The fixed core of a small brushless motor, 40,000 a year. It carries two bearings and the stator, and bolts to a plastic pad. Heights are from the pad's floor.

- Pad: 1.8 mm thick, in a recess of 14.1 mm diameter. Four M2 x 4 screws come up through it on a 9 mm circle, at 45 degrees to the lead direction. The leads go down through a slot in it, 3.2 mm wide, which runs from 4.7 mm off the axis out to the recess's wall.
- Ball bearings 1.5 x 4 x 2 mm at heights 0 to 2 and 6.2 to 8.2.
- Stator: 4 mm tall, underside at 3.4, bore 5.64 mm with a flat 2.62 mm from the axis. The flat faces the side where the leads go down, 5.2 mm from the axis.
- The coils' crossover wires run under the stator from radius 3.4 mm outward, down to height 2.7.
- Peak torque 15 mN m, thrust 1.3 N, up to 66,600 rpm.
- Cooling air must get past the foot. Dry, dusty surroundings.

Both bearings must share one axis at 66,600 rpm, so this is a turned part, in 6061-T6, which also carries heat from the stator to the foot. The seats are 3.99 mm, a 0.01 mm press. A 3.3 mm bore between them leaves a step for each outer ring.

The tube is 5.6 mm outside, so its wall is 0.8 mm, and 0.6 mm at the flat that clocks the stator. Glue carries the torque easily: 15 N mm / 2.8 mm over about 70 mm² is under 0.1 MPa. The stator sits on a 6.4 mm shoulder, which stays inside the crossover wires.

The foot is 13 mm across and 2.4 mm thick. The screws reach 4 - 1.8 = 2.2 mm into it and do not stand out on top. Four scallops are cut between the tapped holes. The one beside the flat passes the leads, and air beside them. About 1 mm of metal is left between scallop and hole.

CAD program (CadQuery, mm):

```python
"""Motor base."""

import cadquery as cq

FOOT_CIRCLE = 9  # motor foot: four M2 on a 9 mm circle
BASE_D, BASE_T, BASE_SCALLOP_R, BASE_SCALLOP_AT = 13, 2.4, 2.6, 6.6
TUBE_D, TUBE_FLAT, TUBE_TOP, SHOULDER_D, STEP_BORE = 5.6, 2.6, 8.2, 6.4, 3.3  # the flat clocks the stator, so that its leads lie over the pad's slot
BEARING_OUT = 4
BEARING_W = 2
BEARING_PRESS = 0.01
BEARING_Z = (0, TUBE_TOP - BEARING_W)
STATOR_Z = 3.4


def make_motor_base():
    seat, lead_in = (BEARING_OUT - BEARING_PRESS) / 2, 0.1
    profile = [
        (seat + lead_in, 0),
        (BASE_D / 2, 0),
        (BASE_D / 2, BASE_T),
        (SHOULDER_D / 2, BASE_T),
        (SHOULDER_D / 2, STATOR_Z),
        (TUBE_D / 2, STATOR_Z),
        (TUBE_D / 2, TUBE_TOP - 0.2),
        (TUBE_D / 2 - 0.2, TUBE_TOP),
        (seat + lead_in, TUBE_TOP),
        (seat, TUBE_TOP - lead_in),
        (seat, BEARING_Z[1]),
        (STEP_BORE / 2, BEARING_Z[1]),
        (STEP_BORE / 2, BEARING_Z[0] + BEARING_W),
        (seat, BEARING_Z[0] + BEARING_W),
        (seat, lead_in),
    ]
    base = cq.Workplane("XZ").polyline(profile).close().revolve(360, (0, 0, 0), (0, 1, 0))
    scallops = cq.Workplane("XY").polarArray(BASE_SCALLOP_AT, 0, 360, 4).circle(BASE_SCALLOP_R).extrude(BASE_T)
    holes = cq.Workplane("XY").polarArray(FOOT_CIRCLE / 2, 45, 360, 4).circle(1).extrude(BASE_T)
    flat = cq.Workplane("XY", origin=(TUBE_FLAT, 0, STATOR_Z)).box(1, TUBE_D, TUBE_TOP, centered=(False, True, False))
    return base.cut(scallops).cut(holes).cut(flat)


result = make_motor_base()
```
